A self-driving lobby robot stands on two pairs of swivel castors. This piece holds one pair above the base plate. Datum: the plate's top face, midway between the castors; y points away from the robot's middle.

- Castor plates, 60 mm square, bear upward at x ±102, y 0, z 63, each with four holes on a 48 mm square. Trail is 20 mm; the wheels sweep a 58 mm radius.
- The base plate has M5 threads at (±188, −41) and (±188, −15).
- A round cover is centred at y −168. Its inside radius is 258 mm at the plate and narrows to 250 mm at z 68.
- The rear piece carries a battery tray, screwed from below at (±48, 28), and takes M5 strap screws at (±18, 28). The front piece carries a pillar on an M6 screw at (0, 0).
- Load: 270 N up at each castor.
- Floors are mopped. 2,400 pieces a year.

The piece must span two castors and come down to the plate without touching their wheels or the cover. A hat bent from 5 mm S235, laser-cut and zinc plated, does this in one part.

With the castors trailing inward, the bending moment is 270 × (167.5 − 82) = 23 N m. Across two castor holes, 60 × 5 mm of steel remains, so the stress is about 92 MPa. The same 5 mm gives the M5 castor screws a full diameter of thread.

The top is 70 mm wide. The legs are 50 mm wide and stand inward, at y −53 to −3. Centred on the castors, a foot's outer corner would lie 276 mm from the cover's centre and hit it. Moved inward, it lies just under 258 mm, and its corners are rounded.

Both sets of upper holes are in every piece, so front and rear are the same part.

The part in build123d (millimetres):

```python
"""Castor bridge. It stands on z = 0, and +Y points away from the robot's middle."""

import math
from build123d import *

SIDES = (1, -1)
DRAFT = 1
CLEAR = {3: 3.4, 4: 4.5, 5: 5.5, 6: 6.6}  # clearance holes
PLATE_Z = 27
PLATE_T = 5
FLOOR = PLATE_Z + PLATE_T
CASTOR_X = 102
CASTOR_H = 95
CASTOR_HOLES = 48
BRIDGE_T, BRIDGE_W, BRIDGE_X, BRIDGE_FOOT, BRIDGE_SCREWS = 5, 70, 170, 28, [(188, -41), (188, -15)]
BRIDGE_LEG, BRIDGE_TAPER = (-53, -3), (138, 120)  # the legs stand inward of the castors, clear of the cone; the top turns toward them from here
CRADLE_Z = CASTOR_H + BRIDGE_T
CRADLE_T = 3
BATTERY_Z, CRADLE_SCREWS, STRAP_SCREWS = CRADLE_Z + CRADLE_T, *([(s * x, 28) for s in SIDES] for x in (48, 18))  # all behind the battery


def grid(width, depth, y=0):
    return [(s * width / 2, y + t * depth / 2) for s in SIDES for t in SIDES]


def slope(angle):
    return math.tan(math.radians(angle))


def peg(at, way, length, diameter, draft=DRAFT):
    """A boss or core pin: its diameter at the tip, from where it grows along way."""
    plane = Plane(at, z_dir=way)
    if not draft:
        return Solid.make_cylinder(diameter / 2, length, plane)
    return Solid.make_cone(diameter / 2, diameter / 2 + length * slope(draft), length, plane)


def folded(line, thickness, plane=Plane.XZ):
    """The section of bent sheet, from its middle line; inside radii are one thickness."""
    with BuildSketch(plane) as section:
        with BuildLine() as middle:
            FilletPolyline(*line, radius=1.5 * thickness)
        trace(middle.line, line_width=thickness)
    return section.sketch.clean()


BRIDGE_HOLES = [(s * x, y) for s in SIDES for x, y in BRIDGE_SCREWS]


def hat_section(foot, width, height, thickness, plane):
    """A hat whose feet lie on the plane's first axis and reach to foot; width and height are outside."""
    half = [(foot, thickness / 2), ((width - thickness) / 2, thickness / 2), ((width - thickness) / 2, height - thickness / 2)]
    return folded([*half, *((-x, y) for x, y in reversed(half))], thickness, plane)


def drilled(*rows, plane=Plane.XY):
    """Holes right through, along the plane's normal."""
    return [peg(plane.from_local_coords((*p, -200)), plane.z_dir, 400, diameter, 0) for diameter, places in rows for p in places]


CASTOR_SCREWS = [(s * CASTOR_X + x, y) for s in SIDES for x, y in grid(CASTOR_HOLES, CASTOR_HOLES)]

knee, toe = BRIDGE_X - 2 * BRIDGE_T - 2, BRIDGE_X + BRIDGE_FOOT
half = [(BRIDGE_TAPER[1], -BRIDGE_W / 2), (knee, BRIDGE_LEG[0]), (toe, BRIDGE_LEG[0]), (toe, BRIDGE_LEG[1]), (knee, BRIDGE_LEG[1]), (BRIDGE_TAPER[0], BRIDGE_W / 2)]
with BuildPart() as bridge:
    extrude(hat_section(toe, 2 * BRIDGE_X, CASTOR_H + BRIDGE_T - FLOOR, BRIDGE_T, Plane.XZ), BRIDGE_W, both=True)
    with BuildSketch() as plan:
        Polygon(*half, *((-x, y) for x, y in reversed(half)), align=None)
        fillet([corner for corner in plan.vertices() if abs(corner.X) != knee], 5)
    extrude(amount=CASTOR_H, mode=Mode.INTERSECT)
    add(drilled((CLEAR[5], BRIDGE_HOLES + CRADLE_SCREWS), (5, CASTOR_SCREWS + STRAP_SCREWS), (CLEAR[6], [(0, 0)])), mode=Mode.SUBTRACT)

result = bridge.part
```
